An electrician charges a circuit breaker's closing spring by pumping a lever. Each 65° swing must turn the camshaft by 60° through the wheel we need here. A second pawl on the frame stops it from running back.

The wheel sits on a 12 mm shaft with a 4 mm key, whose top is 7.5 mm from the axis. There is 6.8 mm of room between the lever and the side plate. Measured from the wheel's lever side, the driving pawl covers the first 3.0 mm and the holding pawl everything beyond 3.5 mm. Both tips reach in to a radius of about 18 mm. The pawls are alike; with the lever at rest, the driving one pivots 105.5° ahead of the holding one.

At full charge the lever must swing idly while the holding pawl still finds teeth. The driving tip then sweeps from 29° to 94° ahead of the key, in the driving direction.

Design for a rough pull of 200 N at 77 mm, which is 15.4 N·m. Output is 10,000 wheels a year, and the wheel runs greased.

With 24 teeth the pitch is 15°, so a stroke of 60° takes four teeth and leaves 5° of the swing for the two pawls to drop in. With the pivots 105.5° apart, the driving pawl gets none of it: that is seven pitches and 0.5°, so once the wheel has run back onto the holding pawl, the driving tip rests 0.5° past its face and stays up on the tooth. It bites only 14.5° later, and a swing turns the camshaft by 45° instead of 60°. So the side plate's designer is asked to move the holding pawl's pivot 3° round the shaft in the driving direction, and the wheel is drawn for the 102.5° that this leaves. That is seven pitches less 2.5°: the driving tip drops in 2.5° before its face and pushes the wheel through the other 62.5° of the swing, so the holding pawl drops in with 2.5° to spare. The driving pawl stays where it is, and so does its idle sweep. The teeth run from 17.5 to 20 mm in radius and have radial driving faces.

For the idle swing, four teeth are missing on the driving pawl's side only. The faces on either side of the gap stand 20° and 95° ahead of the key, so the tip's sweep from 29° to 94° meets none. The cut is 3.4 mm deep: it clears the driving pawl and leaves the holding pawl its full track.

Teeth, bore and keyway are pressed in one stroke and sintered, which suits 10,000 a year. The gap is milled before the wheel is hardened against wear.

A pull of 15.4 N·m puts 15.4 / 0.018 = 850 N on a tooth. Its root is 4.0 mm thick, so over the pawl's 3.0 mm it shears with 850 / 12 = 71 MPa. The wheel's width of 6.35 mm leaves 0.45 mm of side room.

The model, in build123d:

```python
"""Ratchet wheel. The holding pawl's side has all its teeth; the driving pawl's side lacks four.
x = 0 is the lever side. Angles grow in the driving direction from +y, and the key stands at 130 degrees."""

from math import asin, atan2, cos, degrees, dist, radians, sin
from build123d import *

def polar(centre, radius, angle):
    return centre[0] + radius * cos(radians(angle)), centre[1] + radius * sin(radians(angle))


def heading(a, b):
    return degrees(atan2(b[1] - a[1], b[0] - a[0]))


THICK = 6.35
GAP = 0.2  # how far the idle cut goes below the tooth roots, and past half the width
WORKING_R = (0.3, 0.6)
CAMSHAFT_D = 12
KEY = 4
KEYWAY_TOP = CAMSHAFT_D / 2 + 1.8
KEYWAY_R = 0.5
CHARGED = 320
STOP_ANGLE = 270 - CHARGED
KEY_ANGLE = STOP_ANGLE + 180
TEETH = 24  # for pawls that pivot 102.5 degrees apart
TOOTH_TIP = 20
TOOTH_ROOT = 17.5
IDLE_TEETH, IDLE_R, IDLE_RUN_OUT, IDLE_DEPTH = (162, 219.5), TOOTH_ROOT - GAP, 3.175, THICK / 2 + GAP  # cut away, so that the lever idles at full charge


def across(x, origin=(0, 0)):
    """The (y, z) plane at x, for a piece whose own origin is the given point."""
    return Plane((x, -origin[0], -origin[1]), x_dir=(0, 1, 0), z_dir=(1, 0, 0))


def outline(*stations):
    """A face bounded anticlockwise by tangents: a station is a corner (u, v), or (u, v, r) for an arc about it, hollow if r is negative."""
    stations = [(s[:2], s[2] if len(s) > 2 else 0) for s in stations]
    following = stations[1:] + stations[:1]
    normals = [heading(a, b) + degrees(asin((ra - rb) / dist(a, b))) - 90 for (a, ra), (b, rb) in zip(stations, following)]
    with BuildSketch(mode=Mode.PRIVATE) as sketch:
        with BuildLine():
            for k, ((a, ra), (b, rb)) in enumerate(zip(stations, following)):
                if ra:
                    wrap = (normals[k] - normals[k - 1]) % 360 - 360 * (ra < 0)
                    ThreePointArc(*[polar(a, ra, normals[k - 1] + wrap * part) for part in (0, 0.5, 1)])
                Line(polar(a, ra, normals[k]), polar(b, rb, normals[k]))
        make_face()
    return sketch.sketch


def eased(shape, outer, inner):
    """A blank with radii on its outer and its inner corners."""
    face = shape.face()
    edges = face.outer_wire().order_edges()
    kinks = [(b @ 0, face.is_inside(b @ 0 + (b % 0 - a % 1) * 0.05)) for a, b in zip(edges[-1:] + edges[:-1], edges) if (a % 1).get_angle(b % 0) > 8]
    for corner, convex in kinks:
        face = face.fillet_2d(outer if convex else inner, [face.vertices().sort_by_distance(corner)[0]])
    return face


def sector(centre, radii, angles):
    """A part of a ring."""
    with BuildSketch(mode=Mode.PRIVATE) as sketch:
        with BuildLine():
            for radius in radii:
                ThreePointArc(*[polar(centre, radius, a) for a in (angles[0], sum(angles) / 2, angles[1])])
            for angle in angles:
                Line(*[polar(centre, r, angle) for r in radii])
        make_face()
    return sketch.sketch


def profile(face, xs, origin=(0, 0), mode=Mode.ADD):
    """Extrudes a (y, z) face between two values of x."""
    extrude(across(min(xs), origin) * face, abs(xs[1] - xs[0]), dir=(1, 0, 0), mode=mode)


def keyed_bore(angle, length=THICK):
    """The seat of a hub on the camshaft, with a DIN 6885 keyway."""
    with BuildSketch(mode=Mode.PRIVATE) as sketch:
        Circle(CAMSHAFT_D / 2)
        RectangleRounded(KEYWAY_TOP, KEY, KEYWAY_R, rotation=angle, align=(Align.MIN, Align.CENTER))
    profile(sketch.sketch, (0, length), mode=Mode.SUBTRACT)


def ratchet_blank():
    step = 360 / TEETH
    teeth = outline(*[polar((0, 0), r, k * step + lead) for k in range(TEETH) for r, lead in ((TOOTH_ROOT, 0), (TOOTH_TIP, 0), (TOOTH_TIP, 3), (TOOTH_ROOT, step - 2))])
    with BuildPart() as wheel:
        profile(eased(teeth, WORKING_R[0], WORKING_R[0]), (0, THICK))
        keyed_bore(KEY_ANGLE)
    return wheel.part


with BuildPart() as wheel:
    add(ratchet_blank())
    profile(sector((0, 0), (IDLE_R, TOOTH_TIP + 1), IDLE_TEETH), (0, IDLE_DEPTH), mode=Mode.SUBTRACT)
    for angle in IDLE_TEETH:
        profile(outline(*[(*polar((0, 0), r + IDLE_RUN_OUT / 2, angle), IDLE_RUN_OUT / 2) for r in (IDLE_R, TOOTH_TIP)]), (0, IDLE_DEPTH), mode=Mode.SUBTRACT)

result = wheel.part
```
